Each of the ten leaves in a lens iris needs two identical studs, one on either face, which makes 400,000 a year. A leaf is 0.05 mm spring steel with 0.8 mm holes; taking its face as datum, the part that a stud enters lies 0.13 to 0.67 mm away, depending on the leaf's place in the stack, and offers either a round hole 1.2 mm wide and 1.5 mm deep or a curved slot 1.2 mm wide in a 1.5 mm plate. The stud turns or slides there under the leaves' friction alone, while its far side sweeps across other slots of the same width and must not catch in them.

At 400,000 a year this is a headed part. I use C260 brass, soft enough to rivet without distorting a 0.05 mm leaf.

The body is 1.14 mm in diameter, which leaves 0.06 mm of play in the holes and slots. It stands 1.3 mm from the leaf. The farthest leaf's stud therefore still enters by 0.63 mm, and the nearest reaches 1.17 mm and doesn't touch the bottom. A 0.25 mm round on the tip helps all ten find their places together.

A 0.8 mm spigot passes through the leaf and is riveted over. A square-edged head of 1.14 mm could drop into a 1.2 mm slot and lock the iris. The head is instead a flat cone, 0.1 mm high, narrowing from 1.14 to 0.8 mm. Its flank of about 30° rides up and out of any slot it crosses.

The model, in CadQuery:

```python
"""Blade pin, drawn as riveted; as headed, its spigot is a plain 0.8 mm cylinder that stands 0.2 mm from the body.

The origin is the middle of the rivet head's outer end. The leaf lies from z = 0.1 to 0.15, and the body stands on it toward +Z.
"""

import cadquery as cq

BLADE_T = 0.05
PIN_HOLE_D = 1.2
PIN_L = 1.3
RIVET_D = 0.8
RIVET_H = 0.1
PIN_PLAY = 0.06  # in the pivot holes and the cam slots; the blades' lost motion is a quarter of a stop at f/8 and a third at f/11
PIN_D = PIN_HOLE_D - PIN_PLAY

z = RIVET_H + BLADE_T

result = (
    cq.Workplane("XZ")
    .polyline(
        [
            (0, 0),
            (RIVET_D / 2, 0),
            (PIN_D / 2, RIVET_H),
            (RIVET_D / 2, RIVET_H),
            (RIVET_D / 2, z),
            (PIN_D / 2, z),
            (PIN_D / 2, z + PIN_L),
            (0, z + PIN_L),
        ]
    )
    .close()
    .revolve(360, (0, 0), (0, 1))
    .faces(">Z")
    .edges()
    .fillet(0.25)
)
```
